The operator's controls sit on the sloping top of a pedestal console. Design that top so that it lifts off with everything on it. Datum: its middle; x up the slope, y across.

- Console: 360 wide and 260 along the slope. Its two sides, 10 mm thick, have M5 threads at x ±80, y ±175.
- Touch screen: bezel 150 (x) by 210 (y), centred at y -40. The body behind it is 118 x 178. M4 screws at x ±68, y -138 and 58.
- Emergency stop at x -45 and start button at x 45, both at y 125. Each has a 22 mm neck and a ring nut behind.
- People will hit the stop button hard, and wood dust settles on everything.

20 consoles a year.

A flat sheet is enough, since the console's sides support it and all the parts clamp to it. It is laser-cut from 2 mm DC01 and painted, with no bends.

It measures 264 x 360 mm. That covers the sides' full width, and laps 2 mm over the top and bottom of the slope. The panel lies on the sides and needs no play there: if it stopped even 1 mm short at each end, wood dust would fall through the slots on to the wiring. Corners of radius 4 spare the operator's hands.

The screen's window is 122 x 182, which gives the body 2 mm all round, and the bezel covers the gap against dust. Two millimetres is too thin to hold M4 threads, so the four screen holes are 6.1 mm, for rivet nuts. They also lie under the bezel.

The buttons get 22.5 mm holes. They sit 45 mm from the console's nearer side, so a blow on the stop button goes mostly into it. Four 5.5 mm holes take the M5 screws.

The part in CadQuery (millimetres):

```python
"""Console panel."""

import math
import cadquery as cq

CLEAR = {3: 3.4, 4: 4.5, 5: 5.5, 6: 6.6, 8: 9, 10: 11, 12: 13.5, 16: 17.5}
RIVET_HOLE = {4: 6.1, 5: 7.1, 6: 9.1}
SKIN = 2  # covers and panels
CONSOLE, CONSOLE_W, CONSOLE_END_T = ((-190, 720), (-100, 620), (150, 620), (150, 820), (50, 820)), 360, 10
SCREEN, SCREEN_Y, BUTTONS_Y = (150, 210, 6), -40, 125

window = (
    cq.Workplane("XY", origin=(0, SCREEN_Y, 0))
    .rect(SCREEN[0] - 28, SCREEN[1] - 28)
    .extrude(SKIN)
    .edges("|Z")
    .fillet(2)
)

panel = (
    cq.Workplane("XY")
    .rect(math.dist(CONSOLE[0], CONSOLE[-1]) + 4, CONSOLE_W)  # laps over both ends of the slope, against dust
    .extrude(SKIN)
    .edges("|Z")
    .fillet(4)
    .cut(window)
)

# console screws
panel = (
    panel.faces(">Z")
    .workplane(origin=(0, 0, SKIN))
    .rarray(160, CONSOLE_W - CONSOLE_END_T, 2, 2)
    .hole(CLEAR[5])
)

# screen screws
panel = (
    panel.faces(">Z")
    .workplane(origin=(0, SCREEN_Y, SKIN))
    .rarray(SCREEN[0] - 14, SCREEN[1] - 14, 2, 2)
    .hole(RIVET_HOLE[4])
)

# buttons
panel = (
    panel.faces(">Z")
    .workplane(origin=(0, 0, SKIN))
    .pushPoints([(-45, BUTTONS_Y), (45, BUTTONS_Y)])
    .hole(22.5)
)

result = panel
```
